Each wheel of a mobile lift table runs on two 6203 bearings and is held by one M12 bolt. The part wanted here carries a bearing on the bolt and keeps the wheel central. It is used in pairs, one from each side, and its mate begins at the hub's middle plane.

From that middle plane:
- the bearing's outer face is at 23 mm; it is 12 mm wide, with a 17 mm bore and an inner ring of 24.4 mm outside diameter;
- the inner face of a sheet steel guard is at 28.5 mm, and the bolt clamps it.

The bolt's clamping force must not squeeze the bearings together. A wheel carries 3.2 kN at walking pace, on floors wet with oil and salt water. Yearly need: 4,000.

Clamping force has to run from guard to guard without touching the bearings, so the two bushes meet end to end in the middle and form one solid spacer. Each is 28.5 long.

The first 23.1 are 17 g6 in diameter and carry the bearing. Beyond them a 23 collar fills the 5.4 to the guard. It can touch the inner ring only, because it stays below that ring's 24.4. The bore of 12.2 slips over the M12 bolt and leaves a wall of 2.4. A 0.5 chamfer leads the inner end into the bearing.

The collar starts 0.1 beyond the bearing's outer face. With no play there, a bush turned 0.05 short would let the bolt squeeze the bearings after all. So the 17 diameter runs to 23.1 +0.1/0, taken out of the collar, so that the 28.5 stays. The wheel can shift sideways by this play, a few tenths at most.

It is a plain round piece needed 4,000 times a year, so I turn it from free-cutting bar, drilled and turned from one end and then faced to length. Zinc plating slows rust on the wet floor, but salt water eats through it in time, so the bushes go in greased. The zinc also thickens the seat: turned to the bearing's own 17, it would come out at 17.016 and no longer slip in. So it is 17 g6 (16.983 to 16.994) over the zinc: under a coat of 8 µm, it is turned 0.016 smaller.

CAD program (build123d, mm):

```python
"""Axle bush. Two of them meet in the middle of a wheel and carry its 6203 bearings."""

from build123d import *

HUB_W = 46
AXLE_BUSH_BORE = 12.2
AXLE_COLLAR_D = 23
BEARING_BORE = 17
BEARING_SLIP = 0.01  # taken off the seat, which is 17 g6 over the zinc
BEARING_PLAY = 0.1  # from the bearing to the collar, +0.1/0, so that the bolt can't squeeze the bearings
GUARD_W = 62
GUARD_T = 2.5


def stepped(start, *steps, bore=0):
    """The half section of a turned piece, from z = start through steps (diameter, up to z) and cones (diameter, diameter, up to z)."""
    points, z = [(bore / 2, 0, start)], start
    for *diameters, to in steps:
        points += [(diameters[0] / 2, 0, z), (diameters[-1] / 2, 0, to)]
        z = to
    return Face(Wire.make_polygon(list(dict.fromkeys([*points, (bore / 2, 0, z)]))))


def rim(part, end):
    """The outer edge of a piece's lowest (0) or highest (-1) face."""
    return part.faces().filter_by(Plane.XY).sort_by(Axis.Z)[end].outer_wire().edges()


with BuildPart() as part:
    revolve(stepped(0, (BEARING_BORE - BEARING_SLIP, HUB_W / 2 + BEARING_PLAY), (AXLE_COLLAR_D, GUARD_W / 2 - GUARD_T), bore=AXLE_BUSH_BORE), Axis.Z)
    chamfer(rim(part, 0), 0.5)

result = part.part
```
